This lever lets a cam tune the whistle of a mechanical bird by drawing out its piston. Take the lever's upright pivot as the origin, and the top face of its steel cam follower as height zero. The follower is a flat piece that runs from the pivot to (-10.7, 2.5) and is joined to the lever from below; both sit on a sleeve of 3.45 mm. At (-39, 14.5) hangs the piston rod's 1 mm leg, straight from 1.3 to 4.5 mm in height. The lever swings about 11 degrees and must pull that leg some 7.5 mm toward -y, without pushing it sideways, against a spring of up to 0.5 N. A drum of 26.3 mm radius turns about (-8, 33), from a height of 1 mm up. Make 150 a year.

The load is small: 0.5 N at 41 mm is 21 N mm, or 16 MPa in an arm 2.8 wide and 1 thick. Brass sheet is ample and solders well to the follower. The outline is laser-cut, with a 6.4 boss round a 3.5 hole.

A flat lever would have its top at 1 mm and pass under the rod's leg, which ends at 1.3. Two opposite bends of 28 degrees, just past the follower, raise the outer arm by 2.4, so it crosses the leg's straight part.

The arm bends round the drum and stays at least 2.5 clear of it. At its end a crook lies behind the leg and returns round its tip, so the leg can't slip off. The crook's edge is square to the pull near half stroke. Over the swing it leans only 6.5 degrees one way and some 4.5 the other, so it hardly pushes the rod aside.

The part in CadQuery (millimetres):

```python
"""Pitch lever."""

import math
import cadquery as cq


def sin(angle):
    return math.sin(math.radians(angle))


def cos(angle):
    return math.cos(math.radians(angle))


def polar(radius, angle, about=(0, 0)):
    return (about[0] + radius * cos(angle), about[1] + radius * sin(angle))


def bearing(a, b):
    """The direction from a to b, in degrees."""
    return math.degrees(math.atan2(b[1] - a[1], b[0] - a[0]))


def seen_from(origin, point, angle=0):
    """A point in the coordinates of a piece that stands at origin, turned by angle."""
    return polar(math.dist(origin, point), bearing(origin, point) - angle)


TOUCH = 0.02  # between a follower and what it rides on
BARREL = (-7, -21.5)
CAM_R = 28.2
LEVER_T = 1
HUB_D = 3.5
PITCH_PIVOT = (1, -54.5)
PITCH_NOSE = 265
PITCH_KNEE = (-23.5, 5.5)
PITCH_SWING = 13
JOGGLE_ANGLE = 28
JOGGLE_L = 5
WHISTLE_X = -38
PISTON_HOOK_Y = -40
ROD_D = 1


def arm(thickness, *nodes):
    """A flat lever: (x, y, radius) circles, each joined to the next by tangents."""
    shape = cq.Workplane("XY")
    for (*a, ra), (*b, rb) in zip(nodes, nodes[1:]):
        way, open_by = bearing(a, b), math.degrees(math.acos((ra - rb) / math.dist(a, b)))
        shape = (
            shape.moveTo(*polar(ra, way - open_by, a))
            .lineTo(*polar(rb, way - open_by, b))
            .threePointArc(polar(rb, way, b), polar(rb, way + open_by, b))
            .lineTo(*polar(ra, way + open_by, a))
            .threePointArc(polar(-ra, way, a), polar(ra, way - open_by, a))
            .close()
            .extrude(thickness)
        )
    return shape


def k_factor(radius, thickness):
    return 0.38 if radius <= thickness else 0.43 if radius <= 3 * thickness else 0.5


def allowance(angle, radius, thickness):
    return math.radians(abs(angle)) * (radius + k_factor(radius, thickness) * thickness)


def folded(flat, thickness, bends):
    """A flat piece after its bends (a, b, angle, radius): what lies left of the line a to b goes up by a positive angle."""
    for a, b, angle, radius in reversed(bends):
        way, length, zone = bearing(a, b), math.dist(a, b), allowance(angle, radius, thickness)
        flat = flat.translate((-a[0], -a[1], 0)).rotate((0, 0, 0), (0, 0, 1), -way)
        band = (
            cq.Workplane("XY")
            .box(length, zone, 3 * thickness, centered=(False, True, False))
            .translate((0, 0, -thickness))
        )
        height = thickness + radius if angle > 0 else -radius
        hinge = (cq.Vector(0, -zone / 2, height), cq.Vector(1, -zone / 2, height))
        section = flat.intersect(band).faces("<Y").val()
        knee = cq.Solid.revolve(section, abs(angle), *(hinge if angle > 0 else hinge[::-1]))
        sides = flat.cut(band)
        rest = sides.solids("<Y")
        flange = sides.solids(">Y").translate((0, -zone, 0)).rotate(*hinge, angle)
        flat = (
            rest.union(knee)
            .union(flange)
            .rotate((0, 0, 0), (0, 0, 1), way)
            .translate((a[0], a[1], 0))
        )
    return flat


def on_cam(pivot, radius, angle):
    return seen_from(pivot, polar(radius, angle, BARREL))


PITCH_ELBOW = on_cam(PITCH_PIVOT, CAM_R + 2.4, PITCH_NOSE)
JOGGLE_WAY = bearing(PITCH_ELBOW, PITCH_KNEE)
PITCH_BENDS = [
    (
        polar(2.5, JOGGLE_WAY + 90, polar(along, JOGGLE_WAY, PITCH_ELBOW)),
        polar(2.5, JOGGLE_WAY - 90, polar(along, JOGGLE_WAY, PITCH_ELBOW)),
        angle,
        LEVER_T,
    )
    for along, angle in ((4, JOGGLE_ANGLE), (4 + JOGGLE_L, -JOGGLE_ANGLE))
]
PITCH_EYE = seen_from(PITCH_PIVOT, (WHISTLE_X, PISTON_HOOK_Y))
PITCH_EYE_WAY = 180 - PITCH_SWING / 2  # the crook is square to the rod near half stroke, so it hardly pushes it aside


def pitch_lever_blank():
    """A joggle just past the follower, and a crook at the far end that draws the piston rod out."""
    spread = lambda point: polar(JOGGLE_L * (1 - cos(JOGGLE_ANGLE)) - 0.11, JOGGLE_WAY, point)
    edge = 1.2 + ROD_D / 2 + TOUCH
    crook = [
        spread(polar(inward, PITCH_EYE_WAY - 90, polar(along, PITCH_EYE_WAY, PITCH_EYE)))
        for along, inward in ((-4, edge), (2.2, edge), (2.2, -0.8))
    ]
    lever = arm(
        LEVER_T,
        (0, 0, 2),
        (*PITCH_ELBOW, 1.4),
        (*spread(PITCH_KNEE), 1.4),
        (*crook[0], 1.2),
        (*crook[1], 1.2),
        (*crook[2], 0.9),
    )
    hub = cq.Workplane("XY").circle(3.2).extrude(LEVER_T)
    bore = cq.Workplane("XY").circle(HUB_D / 2).extrude(LEVER_T)
    return lever.union(hub).cut(bore)


result = folded(pitch_lever_blank(), LEVER_T, PITCH_BENDS)
```
